To set the height of a scooter-like handlebar, the rider turns this part by hand, perhaps in wet gloves, and so drives a hexagon-head M8 × 16 bolt, 13 mm across flats with a head 5.3 mm high, against a steel shoe, 4 mm thick, that presses on the sliding tube. Holding 150 N along the column takes a push of about 500 N, or 0.8 N m on the thread, and the hand may well give 2 N m. Measured rearward from the column's back face, the bolt's tip is at 0 and the underside of its head at 16 mm when clamped, while the fixed nut's neck, 14 mm across, ends at 8 mm and must never be touched; the bolt has to stay with this part when it is unscrewed, and 20,000 are needed a year.

A wet glove needs something to push against, so the knob has six lobes, about 38 mm across the tips and 29 mm across the valleys. At 2 N m the fingers push with about 105 N in all at the tips.

PA6-GF30 carries that torque from the lobes to the bolt. It is injection moulded and drawn along the bolt's axis. The lobed rim is hollow from the column's side, 6 mm deep with walls of about 2.4 mm, to avoid a thick lump that would sink as it cools.

The bolt's head goes into a hexagon 12.88 mm across flats at its floor, which the draft opens to 13.0 mm at the mouth. The floor is 0.12 mm tighter than a head of the full 13 mm, so such a bolt is pressed in and comes away with the knob. The standard allows heads down to 12.73 mm, which would sit loose, by 0.15 mm even at the floor, and need glue. Every bolt is therefore glued: two-part epoxy goes round the pocket's walls before the head is pressed home, and sets before the knob is screwed on. It fills the gap round the smallest head, about 0.14 mm a side at the mouth, and keeps the bolt in, while the hexagon carries the torque. The pocket is 5.5 mm deep and hides the 5.3 mm head.

Under the head the hub is 6.5 mm thick. It ends 1.5 mm short of the nut's neck when clamped, so the turning force goes into the tube and not into a stop.

CAD program (FreeCAD, mm):

```python
"""Knob. Its axis is z, which points rearward; z = 0 is the rim's open edge, 11 mm behind the column's back face when clamped.

The hexagon in its hub takes the head of an M8 bolt, which is pressed in with epoxy.
"""

import math
import FreeCAD as App
import Part
from FreeCAD import Vector

KNOB_D = 37
KNOB_SEAT = 5


def tan(degrees):
    return math.tan(math.radians(degrees))


def polar(r, degrees):
    return r * math.cos(math.radians(degrees)), r * math.sin(math.radians(degrees))


def circle_of(r, count, first=0):
    return [polar(r, first + 360 * k / count) for k in range(count)]


def sketch(corners, at, grow=0):
    """A counterclockwise polygon at height at, grown all round. A corner's third number is its radius."""
    flat = [Vector(c[0], c[1], at) for c in corners]
    bends = []
    for k, corner in enumerate(corners):
        come = (flat[k] - flat[k - 1]).normalize()
        go = (flat[(k + 1) % len(flat)] - flat[k]).normalize()
        point = flat[k] + (come + go).cross(Vector(0, 0, 1)) * (grow / (1 + come.dot(go)))
        if len(corner) > 2:
            radius = corner[2] + math.copysign(1, come.cross(go).z) * grow
            turn = come.getAngle(go)
            reach, crown = radius * math.tan(turn / 2), radius / math.cos(turn / 2) - radius
            bends.append([point - come * reach, point + (go - come).normalize() * crown, point + go * reach])
        else:
            bends.append([point])
    edges = []
    for bend, after in zip(bends, bends[1:] + bends[:1]):
        if len(bend) > 1:
            edges.append(Part.Arc(*bend).toShape())
        edges.append(Part.makeLine(bend[-1], after[0]))
    return Part.Wire(edges)


def pad(corners, start, end, draft, grow=0):
    """Extrudes a polygon from start to end. It narrows on its way by the draft."""
    shrink = abs(end - start) * tan(draft)
    return Part.makeLoft([sketch(corners, start, grow), sketch(corners, end, grow - shrink)], True, True)


def boss(d, start, end, draft):
    """A round boss, d across at start. It narrows toward end by the draft, or widens if it is negative."""
    length = abs(end - start)
    return Part.makeCone(d / 2, d / 2 - length * tan(draft), length, Vector(0, 0, start), Vector(0, 0, end - start))


lobes = [(*polar(KNOB_D / 2 + (3 if k % 2 else -4.5), 30 * k), 4 if k % 2 else 6) for k in range(12)]
knob = pad(lobes, 0, 9, 6)
knob = knob.cut(pad(lobes, 0, 6, 6, grow=-2.4))
knob = knob.fuse(boss(19, 9, -1.5, 2))
knob = knob.fuse(boss(22, 9, 10.5, 40)).removeSplitter()
knob = knob.cut(pad(circle_of(12.88 / math.sqrt(3), 6), KNOB_SEAT, 11, -0.7))
knob = knob.cut(boss(8.2, KNOB_SEAT, -3, -0.7))

result = knob.removeSplitter()
Part.show(result)
```
